Please design the key that tells a motorised pipette to drop its tip. The thumb only closes a switch, but must know this key by touch from its neighbours, which bear one raised pip each, 2 x 1.3 mm and 0.45 high.

Measure heights from the handle's lower face, depths forward from the seam. The key fills the top of a shield-shaped opening, whose half width is 8.7 at height 85, 6.3 at 90.4, 3.6 at 94.2 and nil at 96. Its lower border is an arc, 84.3 high in the middle and 85.2 at 9 mm either side. The handle's front is at depth 18.3 in the middle and curves back to 17.5 at the opening's lower corners. The wall's back is at 15; above height 92 only a strip 3 mm wide is left of it, up to 97.5. A fixed bar crosses at heights 85.4 to 88.2, depths 15 to 16.

The switch sits at height 90 with its plunger's end at depth 14, travel 0.25, 2.6 N. A foam strip at height 93.7 reaches depth 14.3 when free. Quantity: 20,000 a year.

The fixed bar sets the cap's thickness. The key must pass in front of it, so the cap's back lies at depth 16.8, 0.8 from the bar. The key travels 0.55, which leaves 0.25. About 1.5 mm is left for the cap in the middle, but only 0.7 at its lower corners, where the handle curves back. That is thin for PC-ABS, but the corners lie within 10 mm of the thick middle, so the moulding still fills.

It is held from behind by a T, 1 mm thick. A crosspiece 15.8 mm wide at heights 89 to 91 reaches past the opening on both sides. A rib 1.6 mm wide runs up to 97.2, behind the narrow strip, 1.2 mm past the opening's top. The foam presses on this rib and holds the key out.

A pocket 0.3 mm deep over the switch gives free play before the click. Three cross ridges, 4.5 mm long, 1.6 apart and 0.45 high, mark the key for the thumb. The edges stay 0.15 mm inside the borders at top and bottom, and 0.13 along the slanting sides.

The part in FreeCAD (millimetres):

```python
"""Eject key."""

import math
import FreeCAD as App
import Part
from FreeCAD import Vector

TOP = 100
GAP = 0.15
ROWS = [  # level, half width, then depth and fullness in front of the seam
    (-1, 11.9, 14.5, 3), (14, 12.2, 16, 3.4), (29, 13, 17.3, 3.8), (44, 14.1, 18.2, 4),
    (58, 14.9, 18.6, 4), (71, 14.8, 18.6, 4), (81, 14.4, 18.4, 4), (89, 14.1, 18.2, 3.8),
    (94, 14.4, 18.4, 3.4), (97.5, 15.4, 19.2, 3), (101, 17.6, 20.8, 2.5)]
SHIELD = [(0, 16), (2.1, 16.8), (4.1, 19.3), (7.2, 26.8), (9.7, 38), (11.5, 50.5), (12, 61), (11.1, 74.3), (8.7, 85), (6.3, 90.4), (3.6, 94.2), (1.8, 95.6), (0, 96)]
KEYS_TO, KEYS_SAG = 84.3, 0.9
EJECT_Z = 90
RIDGE_Z = 88.6
RIDGE_PITCH = 1.6
DECK_Y = -15
KEY_PLAY = 0.3
SWITCH_H = 2.5
KEY_BAR = (18.4, 2.8, 1)
BOARD_Y = -11.5


def block(xs, ys, zs):
    (x0, x1), (y0, y1), (z0, z1) = sorted(xs), sorted(ys), sorted(zs)
    return Part.makeBox(x1 - x0, y1 - y0, z1 - z0, Vector(x0, y0, z0))


def both_sides(half):
    return [*half, *((-x, z) for x, z in reversed(half) if x)]


def outline(z, half, deep, n):
    """The front half of the handle's section; it leans in from the seam, for draft."""
    lean, points = math.tan(math.radians(1.5)), []
    for k in range(17):
        angle = math.pi * k / 16
        c, s = math.cos(angle), math.sin(angle)
        r = (abs(c) ** n + abs(s) ** n) ** (-1 / n)
        depth = deep * r * s
        points.append(Vector((half - lean * depth) * r * c, -depth, z))
    curve = Part.BSplineCurve()
    curve.interpolate(Points=points, InitialTangent=Vector(-lean, -1, 0), FinalTangent=Vector(-lean, 1, 0),
                      Parameters=[float(k) for k in range(17)])
    return Part.Wire([curve.toShape(), Part.makeLine(points[-1], points[0])])


def body(wall=0):
    """The front half of the handle, less a wall."""
    wires = [outline(z, half - wall, deep - wall, n) for z, half, deep, n in ROWS]
    return Part.makeLoft(wires, True, False, False, 8)


def panel(y, gap=0):
    """The eject key's field of the shield on the front, less a gap, in the upright plane at y."""
    wide, middle, long = max(SHIELD)[0], (SHIELD[0][1] + SHIELD[-1][1]) / 2, (SHIELD[-1][1] - SHIELD[0][1]) / 2
    arch = KEYS_TO + gap
    left, right = Vector(-9, y, arch + KEYS_SAG), Vector(9, y, arch + KEYS_SAG)
    arc = Part.Arc(left, Vector(0, y, arch), right).toShape()
    sides = Part.makePolygon([right, Vector(9, y, TOP), Vector(-9, y, TOP), left])
    upper = Part.Face(Part.Wire([arc, *sides.Edges]))
    points = both_sides([(x - gap * x / wide, z - gap * (z - middle) / long) for x, z in SHIELD])
    curve = Part.BSplineCurve()
    curve.interpolate(Points=[Vector(x, y, z) for x, z in points], PeriodicFlag=True)
    field = Part.Face(Part.Wire([curve.toShape()]))
    return field.common(upper).Faces[0]


def slot(x, y, z, length, width):
    """A level slot's face, in the upright plane at y."""
    a, r = (length - width) / 2, width / 2
    return Part.Face(Part.Wire([
        Part.LineSegment(Vector(x - a, y, z - r), Vector(x + a, y, z - r)).toShape(),
        Part.Arc(Vector(x + a, y, z - r), Vector(x + a + r, y, z), Vector(x + a, y, z + r)).toShape(),
        Part.LineSegment(Vector(x + a, y, z + r), Vector(x - a, y, z + r)).toShape(),
        Part.Arc(Vector(x - a, y, z + r), Vector(x - a - r, y, z), Vector(x - a, y, z - r)).toShape()]))


def key(switch, back, beams, marks, mark):
    """A cap flush with the shell; its beams end as tabs behind the shell and press the switch after some free play."""
    x, z = switch
    shell = body(-0.45)
    raised = [slot(mx, back - 0.5, mz, *mark).extrude(Vector(0, -6, 0)).common(shell) for mx, mz in marks]

    first, *others = [block(xs, (back, DECK_Y), zs) for xs, zs in beams]
    roots = first.fuse(others).removeSplitter()
    roots = roots.common(panel(DECK_Y, GAP).extrude(Vector(0, -3, 0)))

    part = panel(back, GAP).extrude(Vector(0, -8, 0)).common(body())
    tabs = [block(xs, (DECK_Y, BOARD_Y - SWITCH_H), zs) for xs, zs in beams]
    part = part.fuse([*raised, roots, *tabs]).removeSplitter()
    part = part.cut(block((x - 2.6, x + 2.6), (BOARD_Y - SWITCH_H - KEY_PLAY, BOARD_Y), (z - 2.6, z + 2.6)))
    return part.removeSplitter()


beams = [((-7.9, 7.9), (EJECT_Z - 1, EJECT_Z + 1)), ((-0.8, 0.8), (EJECT_Z, TOP - 2.8))]

result = key((0, EJECT_Z), DECK_Y - KEY_BAR[2] - 0.8, beams, [(0, RIDGE_Z + k * RIDGE_PITCH) for k in (-1, 0, 1)], (4.5, 0.7))
Part.show(result)
```
